- Connects the operator's thumb trigger to the crank of a gripper's thumb.
- Datum: centre of the front ball joint. The rear ball is 74 mm away in a straight line.
- Each ball joint has a shank that ends 23 mm from its ball, with an M3 thread in its last 12 mm. A lock nut 2.4 mm high sits against each shank.
- The distance between the balls must be adjustable at assembly, to set where the thumb stops.
- Pull from the return spring: about 20 N.
- Used indoors and handled often; 40 a year.

The shanks fix the thread at M3, and 20 N is little for it. What remains to choose is the length.

The shanks leave 74 - 2 x 23 = 28 mm open between them. A rod of 46 mm then enters each by 9 mm, three times its diameter. About 3 mm of thread stays free behind each end, so the joints can be screwed closer to shorten the linkage. They can also be backed off a little and still hold.

It is a straight piece of 3 mm stainless 304 wire, cut to length and threaded for 15 mm at both ends. A joint screwed fully home takes 12 mm of that and its nut 2.4 mm. Stainless needs no coating, which would foul the thread. Chamfers of 0.5 mm start the nuts and shanks cleanly.

CAD program (FreeCAD, mm):

```python
"""Thumb rod. M3 at both ends.

z = 0 is the rod's front end, 14 mm from the front ball's centre; z runs toward the rear ball.
"""

import FreeCAD as App
import Part
from FreeCAD import Vector

M3 = 3
ROD_L = 46


def turned(*profile):
    """The piece whose section (radius, z) is revolved about z."""
    points = [Vector(radius, 0, z) for radius, z in profile]
    face = Part.Face(Part.makePolygon(points + points[:1]))
    return face.revolve(Vector(0, 0, 0), Vector(0, 0, 1), 360)


CHAMFER = 0.5

r = M3 / 2
result = turned((0, 0), (r - CHAMFER, 0), (r, CHAMFER), (r, ROD_L - CHAMFER), (r - CHAMFER, ROD_L), (0, ROD_L))
Part.show(result)
```
